The sheet deck of our cabinet carries a conveyor and a reading station, and needs beams under it from front to back. This note covers one beam; all four in a machine are the same, so 240 a year.

Take the deck's underside as datum. The beam lies against it and is welded at both ends to the front and back rails, whose inner faces are 960 mm apart and which reach 50 mm down. Upright flats below end at 50 mm under the deck and must meet the beam's underside. There are nuts under the deck, 11 mm across; the nearest stand 25 mm from the beam's centre line. Sheet frames at both ends will be notched to suit your width.

The worst beam takes 550 N, which you may put at mid span. The cabinet is pickled after welding, and the hall is wiped wet.

A rectangular tube, 20 mm wide and 50 mm high, fills the height between the deck and the flats. It leaves 25 − 10 − 5.5 = 9.5 mm beside the nuts. It is sawn to 960 mm from 304 stainless, so it can be welded and pickled with the cabinet.

With a 1.2 mm wall the section modulus is about 1,880 mm³. The worst moment is 550 × 960 / 4 = 132,000 N mm, which gives 70 MPa, about a third of the yield strength. The sag is some 1.1 mm before the deck adds any stiffness. Laid flat, the same tube would be far weaker, so it stands on edge.

Welding closes both ends. A 4 mm hole in one side, at mid length, lets the hot gas out; otherwise it would blow through the last of the weld. Left open, the same hole would let pickling acid into the tube, and a single 4 mm hole is too little to rinse it out again. So a plug of EPDM rubber shuts it once the tube has cooled, before the cabinet is pickled, and stays in for good. Natural rubber won't do, as the nitric acid in the pickle attacks it. The plug is a bought piece, so the model below shows only its hole.

CAD program (build123d, mm):

```python
"""Deck beam. It runs along x, with the origin at its middle; the deck's underside is z = 25."""

from build123d import *

DEPTH = 1000
TUBE_WALL = 1.2
TUBE_R = 3
TOP_RAIL = 50
RAIL_DEEP = 20
VENT_D = 4  # lets welding gas out of a closed tube; an EPDM plug shuts it before pickling
UP = (0, 0, 1)
BACK = (0, 1, 0)
RIGHT = (1, 0, 0)
HIGH = (Align.CENTER, Align.CENTER, Align.MAX)


def on(point, normal=UP, along=None):
    """A place on a face: z is the face's normal; on an upright face y points up."""
    along = along or (Vector(UP).cross(Vector(normal)) if abs(Vector(normal).normalized().Z) < 0.99 else RIGHT)
    return Location(Plane(point, x_dir=along, z_dir=normal))


def drill(places, d, depth):
    with Locations(*places):
        Cylinder(d / 2, depth, align=HIGH, mode=Mode.SUBTRACT)


def box_tube(w, h, length, wall=TUBE_WALL, r=TUBE_R):
    """Rectangular tube along x, w wide in y and h high, about the origin."""
    with BuildSketch(Plane.YZ) as section:
        RectangleRounded(w, h, r)
        RectangleRounded(w - 2 * wall, h - 2 * wall, r - wall, mode=Mode.SUBTRACT)
    extrude(section.sketch, length / 2, both=True)


height = TOP_RAIL
length = DEPTH - 2 * RAIL_DEEP

with BuildPart() as rail:
    box_tube(RAIL_DEEP, height, length)
    drill([on((0, RAIL_DEEP / 2, -height / 4), BACK)], VENT_D, TUBE_WALL)

result = rail.part
```
